This frame carries a robot's tilting camera head, its motor and a circuit board; 50,000 a year, indoors. Datum: middle of the tilt axis; x left, y back, z up.

- Head: 9 mm trunnions, |x| 30.3 to 35.5. Left stop pins land at z −6.9, y ±16.4, with 42 N. Right gear sector: radius 16.8, x −26 to −28.7.
- Bearing caps: feet at z 0; 3.95 mm sockets, 1 deep, and 2.2 × 9.5 screws at (±33, ±8.5), heads at z 5.
- Stepper: face x −36.2; shaft y −12.5, z −17.8; bush 8 × 1.5; ears 31 apart, 7 above the shaft; pinion 12.4 across.
- Chassis posts: 5.6 mm, tops z −16.6, at (±40, 12), (−8, 48.5). The battery between them needs a lid there.
- Board: underside z −5.2, holes (±31, 40), (±23, 55).
- Cable: 2.6 mm, out of the left trunnion; grip it.

Everything hangs on one distance, from stepper shaft to trunnion, so one moulding holds both. ABS is stiff enough, and one slide forms the motor side.

An 8.1 mm ring takes the stepper's bush and sets the gear mesh; the ear screws only hold the motor. A hood round the pinion carries the ring.

Two uprights, 2.5 mm thick at the top, end at the axis in half bores of 9.3 mm, so the head is laid in from above. Spigots, 3.94 mm across at the foot, locate the caps. The left upright is cut down to z −6.9 in front and behind, and these shoulders are the stops.

The 1.8 mm plate rests on the three posts and is also the battery's lid. Between the uprights it is cut back to clear the gear sector. Ribs on top stiffen it between uprights and board bosses.

Beside the left trunnion a fork with a 2.3 mm slot pinches the 2.6 mm cable, so its twist stays off the plug.

CAD program (FreeCAD, mm):

```python
"""Tilt frame."""

import math

import FreeCAD as App
import Part
from FreeCAD import Vector

DRAFT = 1
DEEP_DRAFT = 0.6
WALL = 2
PLATE = 1.8  # plates inside
RIB = 1.6
LEAD_IN = 0.3
FOAM_SQUEEZED = 0.7  # what is left of its thickness when fitted
SLIP = 0.15  # clearance on each side between mouldings
PILOT_D = 1.7
CLEAR_D = 2.5
BOSS_D = 5
CENTRE_HEIGHT = 66
WHEEL_R = 19
AXLE_Z = WHEEL_R - CENTRE_HEIGHT
MODULE = 0.6
DRIVE_TEETH = 22
AXLE_TEETH = 28
MOTOR_ASIDE = 9
MOTOR_Z = AXLE_Z + math.sqrt((MODULE * (DRIVE_TEETH + AXLE_TEETH) / 2) ** 2 - MOTOR_ASIDE**2)
MOTOR_H = 10
CHASSIS_TOP = MOTOR_Z - MOTOR_H / 2
CHASSIS_R = 53.5
FOAM_T = 2
FOAM_GAP = FOAM_T * FOAM_SQUEEZED
PACK_H = 22
FRAME_SCREWS = [(40, 12), (-40, 12), (-8, 48.5)]
FRAME_POST_D = 5.6
FRAME_Z = CHASSIS_TOP + PACK_H + FOAM_GAP
FRAME_TOP = FRAME_Z + PLATE
FRAME_OUTLINE = [(23, 1), (23, 9), (29.5, 9), (29.5, 7.5), (50, 7.5), (50, 11.5), (36, 30), (36, 46), (24, 60.5)]
UPRIGHT_IN, UPRIGHT_OUT, UPRIGHT_HALF, CAP_SCREW_Y = 30.5, 33, 19, 8.5
CAP_SCREWS = [(sx * UPRIGHT_OUT, sy * CAP_SCREW_Y) for sx in (1, -1) for sy in (1, -1)]
SPIGOT_D = 3.8
SPIGOT_H = 0.8
TRUNNION_D = 9
TRUNNION_END = 35.5
HARNESS_D, FORK_X, FORK_Y, FORK_W, FORK_SLOT = 2.6, 46, 9.7, 6, 2.3
STOP_R, STOP_D, STOP_ANGLE = 17, 5, 15
SHOULDER_Z = -STOP_R * math.sin(math.radians(STOP_ANGLE)) - STOP_D / 2
TILT_TEETH = 18
SECTOR_TEETH = 54
TILT_MESH_ANGLE = 55
TILT_CENTRES = MODULE * (TILT_TEETH + SECTOR_TEETH) / 2 + SLIP  # the head sinks by the play of its trunnions
TILT_SHAFT = (-TILT_CENTRES * math.cos(math.radians(TILT_MESH_ANGLE)), -TILT_CENTRES * math.sin(math.radians(TILT_MESH_ANGLE)))
STEPPER_OFFSET = 7
STEPPER_EARS = 31
STEPPER_FACE_X = -36.2
STEPPER_BUSH_D = 8
STEPPER_RING_T = 1.8
PINION_ROOM_D = MODULE * (TILT_TEETH + 4)
STEPPER_SCREWS = [(TILT_SHAFT[0] + side * STEPPER_EARS / 2, TILT_SHAFT[1] + STEPPER_OFFSET) for side in (1, -1)]
BOARD_T = 1.6
BOARD_TOP = -3.6
BOARD_Z = BOARD_TOP - BOARD_T
BOARD_SCREWS = [(31, 40), (-31, 40), (23, 55), (-23, 55)]
ARM_OUT = 28.7


def mirrored(half):
    """An outline from its +x half."""
    return half + [(-x, y) for x, y in reversed(half)]


def at(points, shape):
    """Copies of a shape at the points (x, y)."""
    return [shape.translated(Vector(x, y, 0)) for x, y in points]


def along_x(y, z, shape):
    """A round shape turned from the z axis to the line along x through (y, z)."""
    place = App.Placement(Vector(0, y, z), App.Rotation(Vector(0, 1, 0), 90))
    return shape.transformed(place.toMatrix())


def boss(d, root, tip, draft=DRAFT):
    """A drafted boss or core pin from the level root to the level tip, d across at its tip."""
    height = abs(tip - root)
    return Part.makeCone(d / 2 + height * math.tan(math.radians(draft)), d / 2, height, Vector(0, 0, root), Vector(0, 0, tip - root))


def rib(xs, ys, root, tip, draft=DRAFT):
    """A drafted rib or pocket from the level root to the level tip, spanning xs and ys at its tip."""
    height, way = abs(tip - root), math.copysign(1, tip - root)
    grow = height * math.tan(math.radians(draft))
    x0, x1 = sorted(xs)
    # The wedge narrows along its own y axis, which is then turned upright
    z0, z1 = sorted(-way * y for y in ys)
    wedge = Part.makeWedge(x0 - grow, 0, z0 - grow, z0, x0, x1 + grow, height, z1 + grow, z1, x1)
    wedge.Placement = App.Placement(Vector(0, 0, root), App.Rotation(Vector(1, 0, 0), way * 90))
    return wedge


def bore(d, mouth, floor, lead_in=LEAD_IN, draft=0):
    """A cored hole from the level mouth to the level floor, with a lead-in at its mouth."""
    r, way = d / 2, math.copysign(lead_in, floor - mouth)
    taper = (abs(floor - mouth) - lead_in) * math.tan(math.radians(draft))
    points = [(0, mouth), (r + lead_in, mouth), (r, mouth + way), (r - taper, floor), (0, floor), (0, mouth)]
    profile = Part.Face(Part.makePolygon([Vector(x, 0, z) for x, z in points]))
    return profile.revolve(Vector(0, 0, 0), Vector(0, 0, 1), 360)


def pilot(mouth, floor, d=PILOT_D):
    """A drafted hole for a thread-forming screw."""
    return bore(d + 0.05, mouth, floor, draft=DEEP_DRAFT)


def saddle(d, xs, y, z):
    """A bore along x that is split at its axis, with a lead-in along both edges."""
    reach = d / 2 + LEAD_IN
    x, length = min(xs), abs(xs[1] - xs[0])
    corners = [(reach, 0), (0, reach), (-reach, 0), (0, -reach), (reach, 0)]
    edges = Part.Face(Part.makePolygon([Vector(x, y + dy, z + dz) for dy, dz in corners])).extrude(Vector(length, 0, 0))
    return Part.makeCylinder(d / 2, length, Vector(x, y, z), Vector(1, 0, 0)).fuse(edges)


def pinion_notch():
    """The room for the tilt pinion in the right upright, open below and toward the head."""
    room = Part.makeCylinder(PINION_ROOM_D / 2, 7, Vector(-UPRIGHT_OUT - 3.5, *TILT_SHAFT), Vector(1, 0, 0))
    keep = Part.makeBox(10, 20, 20, Vector(0, -10, -10))
    place = App.Placement(Vector(STEPPER_FACE_X + 0.1 + STEPPER_RING_T, *TILT_SHAFT), App.Rotation(Vector(0, 1, 0), DRAFT))
    return room.common(keep.transformed(place.toMatrix()))


# Uprights: the left one has the two stop shoulders, the right one carries the stepper
frame = rib((UPRIGHT_IN, UPRIGHT_OUT), (-UPRIGHT_HALF, UPRIGHT_HALF), FRAME_Z, 0)
frame = frame.fuse(rib((-UPRIGHT_IN, -UPRIGHT_OUT), (STEPPER_SCREWS[1][0] - 3.5, UPRIGHT_HALF), FRAME_Z, 0))
for side in (1, -1):
    frame = frame.cut(rib((0, CHASSIS_R), (side * CAP_SCREW_Y, side * CHASSIS_R), 0, SHOULDER_Z))
frame = frame.fuse(at(CAP_SCREWS, boss(BOSS_D, FRAME_Z, 0))).removeSplitter()
frame = frame.fuse(at(CAP_SCREWS, boss(SPIGOT_D, 0, SPIGOT_H, 5 * DRAFT))).removeSplitter()
frame = frame.cut(at(CAP_SCREWS, pilot(SPIGOT_H, -6)))

# A hood over the pinion carries the ring that pilots the stepper's bush, and so sets the mesh
hood = along_x(*TILT_SHAFT, boss(PINION_ROOM_D + 2 * RIB, 1 - UPRIGHT_OUT, STEPPER_FACE_X + 0.1))
hood = hood.common(Part.makeBox(10, 20, 20, Vector(-40, TILT_SHAFT[0] - 10, FRAME_Z)))
hood = hood.fuse(along_x(*TILT_SHAFT, boss(STEPPER_BUSH_D + 2 * STEPPER_RING_T, 1 - UPRIGHT_OUT, STEPPER_FACE_X + 0.1)))
hood = hood.fuse([along_x(y, z, boss(BOSS_D, 1 - UPRIGHT_OUT, STEPPER_FACE_X)) for y, z in STEPPER_SCREWS]).removeSplitter()
frame = frame.fuse(hood).removeSplitter()
frame = frame.cut(along_x(*TILT_SHAFT, bore(STEPPER_BUSH_D + 0.1, STEPPER_FACE_X + 0.1, -UPRIGHT_OUT)))
for y, z in STEPPER_SCREWS:
    frame = frame.cut(along_x(y, z, pilot(STEPPER_FACE_X, 1 - UPRIGHT_IN)))
frame = frame.cut(pinion_notch())
for side in (1, -1):
    frame = frame.cut(saddle(TRUNNION_D + 2 * SLIP, (side * ARM_OUT, side * (TRUNNION_END + 0.5)), 0, 0))

# Plate, which is also the battery's cover
outline = [Vector(x, y, FRAME_Z) for x, y in mirrored(FRAME_OUTLINE)]
plate = Part.Face(Part.makePolygon(outline + outline[:1])).extrude(Vector(0, 0, PLATE))
corners = [
    e for e in plate.Edges
    if e.BoundBox.ZLength > PLATE / 2 and (abs(e.CenterOfMass.x) > UPRIGHT_OUT or e.CenterOfMass.y > UPRIGHT_HALF)
]
plate = plate.makeFillet(1, corners)
frame = frame.fuse(plate).removeSplitter()
ribs = []
for y in (UPRIGHT_HALF - 3, BOARD_SCREWS[0][1]):
    reach = UPRIGHT_IN + 0.5 if y < UPRIGHT_HALF else BOARD_SCREWS[0][0] - 1.5
    ribs.append(rib((-reach, reach), (y - 0.6, y + 0.6), FRAME_TOP, FRAME_TOP + 3))
for side in (1, -1):
    ribs.append(rib((side * (UPRIGHT_IN + 0.3), side * (UPRIGHT_IN + 0.3 + RIB)), (UPRIGHT_HALF - 1, BOARD_SCREWS[0][1] - 1), FRAME_TOP, SHOULDER_Z - 0.5))
frame = frame.fuse(ribs).removeSplitter()

# A fork grips the harness, so that its twist stays off the plug
fork = rib((-FORK_W / 2, FORK_W / 2), (-WALL / 2, WALL / 2), FRAME_TOP, HARNESS_D, DEEP_DRAFT)
fork = fork.cut(rib((-FORK_SLOT / 2, FORK_SLOT / 2), (-WALL, WALL), HARNESS_D, -HARNESS_D / 2, DEEP_DRAFT))
frame = frame.fuse(fork.translated(Vector(FORK_X, FORK_Y, 0))).removeSplitter()

frame = frame.fuse(at(BOARD_SCREWS, boss(BOSS_D, FRAME_TOP, BOARD_Z))).removeSplitter()
frame = frame.cut(at(BOARD_SCREWS, pilot(BOARD_Z, FRAME_Z + 1.3)))
frame = frame.cut(at(CAP_SCREWS[:3], boss(BOSS_D - 2.8, FRAME_Z, -7.2, DEEP_DRAFT)))
frame = frame.fuse(at(FRAME_SCREWS, boss(FRAME_POST_D + 2.7, FRAME_Z, FRAME_Z - 1.2))).removeSplitter()
frame = frame.cut(at(FRAME_SCREWS, bore(FRAME_POST_D + 2 * SLIP, FRAME_Z - 1.2, FRAME_Z)))
frame = frame.cut(at(FRAME_SCREWS, bore(CLEAR_D, FRAME_TOP, FRAME_Z)))

result = frame.removeSplitter()
Part.show(result)
```
